- Landing leg under a 13 kg drone; two in each aircraft, 200 a year.
- Datum: y aft of the aircraft's middle, z above the ground.
- Upper end: enters a socket from below, y -212 to -186, with its roof at z 238. The slot's width will be cut to suit the leg, up to 5 mm.
- Two M3 screws cross the socket from outboard at y -206 and -192, z 230, and thread into the leg. The wing's root covers their heads, so they are reached only with that wing off.
- The body's skin lies near z 215, with an opening 29 mm long around the leg.
- Foot centred at y -157 for stability.
- Landing load 140 N upwards. Some sideways drift must be expected.
- Grass, wet and dirt. Replaceable by a dealer.

A flat blade does this job, so the leg is laser-cut from 4 mm 7075-T6 sheet, tapped and anodised. That thickness gives each M3 screw more than one diameter of thread, and the slot allows it. 7075-T6 is stocked at about 3.2 and 4 mm; the thinner sheet would yield sideways at roughly 95 N on the foot, against 150 N.

The 26 mm tang bears on the socket's roof, so the screws only retain it. Just below the skin the blade widens to 38 mm and covers both ends of the opening.

The blade rakes aft to place the foot, 47 mm from the narrow section at z 202. There 140 N gives 6.6 N m on 470 mm³, about 15 MPa with the direct load. Buckling sideways, even at the foot's width throughout, needs about 530 N.

Sideways bending is the weak direction: the blade yields at roughly 150 N on the foot. A bad drift bends a leg that two screws release once the wing is off. The foot's corners are rounded 3 mm so that they slide fore and aft rather than dig in. They don't help in a sideways drift, where the blade's flat side can catch in soft ground.

The model, in FreeCAD:

```python
"""Front leg."""

import FreeCAD as App
import Part
from FreeCAD import Vector

LEG_T = 4  # a stock thickness of 7075-T6 sheet
FRONT_LEG = ((-212, 238), (-186, 238), (-186, 213), (-179, 212), (-191, 202), (-144, 0), (-170, 0), (-220, 145), (-217, 215), (-212, 215))
FRONT_LEG_SCREWS = ((-206, 230), (-192, 230))


def corners(shape, z):
    """The edges through the sheet's thickness at height z."""
    return [
        e for e in shape.Edges
        if abs(e.CenterOfMass.z - z) < 0.01 and abs(e.BoundBox.XLength - LEG_T) < 0.01
    ]


def holes(places, d, x0, x1):
    return [
        Part.makeCylinder(d / 2, x1 - x0, Vector(x0, y, z), Vector(1, 0, 0))
        for y, z in places
    ]


outline = FRONT_LEG
screws = FRONT_LEG_SCREWS
hole = 3

points = [Vector(-LEG_T / 2, y, z) for y, z in outline]
shape = Part.Face(Part.makePolygon(points + points[:1]))
blade = shape.extrude(Vector(LEG_T, 0, 0))
blade = blade.makeFillet(3, corners(blade, 0))
blade = blade.makeChamfer(1, corners(blade, 238))
blade = blade.cut(holes(screws, hole, -LEG_T, LEG_T))

result = blade
Part.show(result)
```
